Design a toothed rim for the lift chain of a pallet shuttle. It is clamped to a separate hub so that its angle can be adjusted. Take the hub's clamping face as datum. The hub centres the rim on a 59.95 mm barrel. Its flange, 90 mm across, has eight curved slots for M6 screws on a 72 mm circle, entered from the flange side. The chain is duplex 10B: pitch 15.875 mm, roller 10.16 mm, plates 14.7 mm high, 17.4 mm over a row's outer plates. Its rows run 14.5 and 31.1 mm from the datum. The lift's gearing needs 20 teeth. Torque reaches 290 N m, in slow half turns, with the same teeth loaded each time. 150 a year.

Everything has to fit between the 60 mm bore and the chain. With 20 teeth the pitch radius is 50.7 mm, and the chain's plates reach in to 43.4 mm. I keep the body at 84 mm diameter, which clears them by 1.4 mm. That leaves a ring 12 mm thick, with the M6 threads in its middle. They are blind, 14 mm deep, so no nuts are needed on the far side.

A plain boss 10 mm long separates the teeth from the hub's flange. The flange is wider than the plates' inner reach, and the outer plates stand 4.2 mm beyond the teeth, so about 6 mm of air remains.

The pull is 290 N m / 50.7 mm = 5.7 kN, always on the same teeth. C45 lets me harden them by induction. The rim is turned, its teeth are milled through both rows, and the bore is ground after hardening so that it still fits the barrel.

The part in CadQuery (millimetres):

```python
"""Timing sprocket. Its boss at z = 0 is clamped to the timing hub's flange; eight screws hold 560 Nm by friction, against 290 at most."""

import math
import cadquery as cq

PITCH = {3: 0.5, 4: 0.7, 5: 0.8, 6: 1.0, 8: 1.25, 10: 1.5}
CORE = {3: 2.5, 4: 3.3, 5: 4.2, 6: 5.0, 8: 6.8, 10: 8.5}
LEAD_IN = 0.5
CHAIN_10B = (15.875, 10.16, 14.7, 9.65, 17.4, 9)
ROW_PITCH = 16.59  # Between the two rows of the duplex chain, 10B-2
SEATING_ANGLE = 135  # Of a roller in its gap, less 90 / teeth
DUPLEX_W = ROW_PITCH + CHAIN_10B[5]
SHAFT_TEETH = 20
DUPLEX_GROOVE_D = 84
TIMING_BORE = 60
TIMING_BOSS_L = 10
TIMING_BC = 72
TIMING_SCREWS = 8


def profile(*corners):
    """A turned piece's half section through (r, z), or (r, z, chamfer)."""
    points = []
    for k, corner in enumerate(corners):
        here = cq.Vector(*corner[:2])
        neighbours = (corners[k - 1], corners[(k + 1) % len(corners)])
        points += [here + (cq.Vector(*c[:2]) - here).normalized() * corner[2] for c in neighbours] if len(corner) > 2 else [here]
    return cq.Workplane("XZ").polyline([(p.x, p.y) for p in points]).close()


def ring_of(diameter, count, start=45):
    return [(diameter / 2 * math.cos(a), diameter / 2 * math.sin(a)) for a in (math.radians(start + 360 * k / count) for k in range(count))]


def tapped(points, size, depth):
    """Blind threads up from z = 0, drilled three pitches deeper."""
    thread = cq.Workplane("XY").pushPoints(points).circle(size / 2).extrude(depth)
    core = cq.Workplane("XY").pushPoints(points).circle(CORE[size] / 2).extrude(depth + 3 * PITCH[size])
    return thread.union(core)


def pitch_radius(chain, teeth):
    return chain[0] / 2 / math.sin(math.pi / teeth)


def tooth_gap(chain, teeth, start, length):
    """The gap that lies on +y, to ISO 606: a roller seat between two flanks that lean away from it, and run on past the tips."""
    roller, radius = chain[1], pitch_radius(chain, teeth)
    seat, half = roller / 2 + 0.1, math.radians(SEATING_ANGLE - 90 / teeth) / 2
    flank_r = roller * (0.12 * (teeth + 2) + 0.008 * (teeth**2 + 180)) / 2
    sweep = roller / flank_r
    cx, cy = (seat + flank_r) * math.sin(half), radius - (seat + flank_r) * math.cos(half)
    foot, flank, tip = [(cx - flank_r * math.sin(a), cy + flank_r * math.cos(a)) for a in (half - share * sweep for share in (0, 0.5, 1))]
    other = lambda p: (-p[0], p[1])
    return (
        cq.Workplane("XY", origin=(0, 0, start))
        .moveTo(*tip)
        .threePointArc(flank, foot)
        .threePointArc((0, radius - seat), other(foot))
        .threePointArc(other(flank), other(tip))
        .close()
        .extrude(length)
    )


def tip_radius(chain, teeth):
    return round(pitch_radius(chain, teeth) + 0.38 * chain[1], 1)


def duplex_rows(teeth, start, groove):
    """The corners of a half section over two rows of teeth, from the first tip to the last."""
    tip, width = tip_radius(CHAIN_10B, teeth), CHAIN_10B[5]
    return [(tip, start, 1), (tip, start + width, 1), (groove / 2, start + width), (groove / 2, start + ROW_PITCH), (tip, start + ROW_PITCH, 1), (tip, start + DUPLEX_W, 1)]


TIMING_HOLES = ring_of(TIMING_BC, TIMING_SCREWS, 180 / TIMING_SCREWS)

bore, boss = TIMING_BORE / 2, DUPLEX_GROOVE_D / 2
rim = profile(
    (bore, 0, 1),
    (boss, 0, LEAD_IN),
    (boss, TIMING_BOSS_L),
    *duplex_rows(SHAFT_TEETH, TIMING_BOSS_L, DUPLEX_GROOVE_D),
    (bore, TIMING_BOSS_L + DUPLEX_W, LEAD_IN),
).revolve(360, (0, 0), (0, 1))

gap = tooth_gap(CHAIN_10B, SHAFT_TEETH, TIMING_BOSS_L, DUPLEX_W)
for k in range(SHAFT_TEETH):
    rim = rim.cut(gap.rotate((0, 0, 0), (0, 0, 1), 360 * k / SHAFT_TEETH))

rim = rim.cut(tapped(TIMING_HOLES, 6, 14))

result = rim
```
